One bolt squeezes the two jaws of a cymbal tilter together, and a wing nut at the back tightens it. Measure from the outer face of the front jaw's ear. That ear is a zinc casting 7 mm thick. The rear jaw's outer face is at 24 mm, with a 1.6 mm washer behind it, and the M8 wing nut needs 15 mm of thread; its blind hole is tapped 17.5 mm deep.

Between the jaws the bolt passes through a spring with a 9.5 mm bore and a cored hole of about the same size. The jaws open by about one degree. The nut gets 2 N m by hand, 3 N m at worst, and the bolt must neither turn nor pull through the front jaw. Stands travel in damp vans. 20,000 are needed a year.

At 3 N m an M8 thread pulls 3/(0.2 x 0.008) = 1,880 N. Over its 36.6 mm² that is 51 MPa, so plain cold-heading steel, C10C, is strong enough and needs no hardening.

The length adds up from the stack: 24 + 1.6 + 15 = 40.6 mm under the head. The nut's 17.5 mm of thread leaves room to tighten further. The 8 mm shank passes spring and rear jaw with enough play for the jaws to open.

The front jaw is to be cast round the bolt. The neck under the head is knurled over 6 of the ear's 7 mm, which stops it turning. The head is 12 mm across and 2.5 mm thick, and spreads the pull over 63 mm² of zinc: 30 MPa.

It is headed from wire and the thread is rolled over the last 20 mm. The chrome is only 6 µm thick, so that the thread still fits its nut.

The model, in FreeCAD:

```python
"""Tilter bolt. z = 0 is the thread's end; the head's underside, at z = 40.6, lies on the outer face of the front jaw's ear. The neck's knurl is drawn plain."""

import FreeCAD as App
import Part
from FreeCAD import Vector

M8 = 8
NUT_ENGAGED = 15
JAW_BACK = 13
BOLT_SEAT = 11
BOLT_HEAD_D = 12
BOLT_HEAD_H = 2.5
TILTER_WASHER_T = 1.6
BOLT_L = BOLT_SEAT + JAW_BACK + TILTER_WASHER_T + NUT_ENGAGED
BOLT_STEPS = ((M8, BOLT_L), (BOLT_HEAD_D, BOLT_HEAD_H))


def stepped(*steps, edge=0.5):
    """A headed piece along z: (diameter, length) from z = 0 upward, chamfered at both ends."""
    cylinders = []
    z = 0
    for d, length in steps:
        cylinders.append(Part.makeCylinder(d / 2, length, Vector(0, 0, z)))
        z += length
    part = cylinders[0].multiFuse(cylinders[1:]).removeSplitter()
    ends = [
        e for e in part.Edges
        if all(abs(v.Z) < 1e-5 for v in e.Vertexes) or all(abs(v.Z - z) < 1e-5 for v in e.Vertexes)
    ]
    return part.makeChamfer(edge, ends)


result = stepped(*BOLT_STEPS)
Part.show(result)
```
